- A small plate on the front of a quadcopter's hand-tilted camera head. It frames the lens, and must keep it from scraping when the aircraft noses into a wall or the floor.
- Datum: the head's tilt axis, with distances measured forward from it; lens on the centre line, mm.
- Housing: a recess 12.7 x 6.3 with 0.6 corner radii, floor at 7.1, rim at 7.4.
- Lens: 3.4 across, front at 8.15. Its view must stay clear.
- The head tilts from 7° up to 60° down, so nothing may lie more than 10 from the axis.
- Dry use, touched by fingers at every tilt.
- Yearly number: 300,000.

To protect the lens, something has to stand ahead of it all round without entering its view. The plate has a raised border, 1.1 mm wide at its foot, whose front is at 8.45 mm, so a flat wall meets the border 0.3 mm before the lens. The border's inner sides slope outward at 40°, which keeps them out of the picture and lets the plate leave the tool.

It is moulded in ABS, in a lighter grey than the head, so that the frame shows without paint.

The plate is 12.6 x 6.2 mm, with 0.05 mm all round in the recess. The recess locates it, and glue on its back holds it. Within the border it is 1.0 mm thick, so the lens stands 0.05 mm proud of the plate. The hole is 3.5 mm. A 0.3 mm chamfer takes the sharp edge off the front, and the furthest corner stays about 9 mm from the axis.

The model, in CadQuery:

```python
"""Camera face."""

import cadquery as cq

PLAY = 0.1
FACE_SIZE, FACE_BORDER, FACE_THICK, FACE_SEAT, LENS_D, CAMERA_WALL = (12.6, 6.2), 1.1, 1.35, 7.1, 3.4, 1.0


def across(y):
    """A workplane across the aircraft at y, with x to the left side and z up; its normal points forward."""
    return cq.Workplane("XZ", origin=(0, y, 0))


def make_camera_face():
    outline = cq.Sketch().rect(*FACE_SIZE).vertices().fillet(0.6)
    recess = (
        cq.Sketch()
        .rect(FACE_SIZE[0] - 2 * FACE_BORDER, FACE_SIZE[1] - 2 * FACE_BORDER)
        .vertices()
        .fillet(0.2)
    )
    face = across(-FACE_SEAT).placeSketch(outline).extrude(FACE_THICK)
    face = face.faces("<Y").edges().chamfer(0.3)
    face = face.cut(
        across(-FACE_SEAT - CAMERA_WALL).placeSketch(recess).extrude(FACE_THICK - CAMERA_WALL, taper=-40)
    )
    return face.cut(across(-FACE_SEAT).circle(LENS_D / 2 + PLAY / 2).extrude(FACE_THICK))


result = make_camera_face()
```
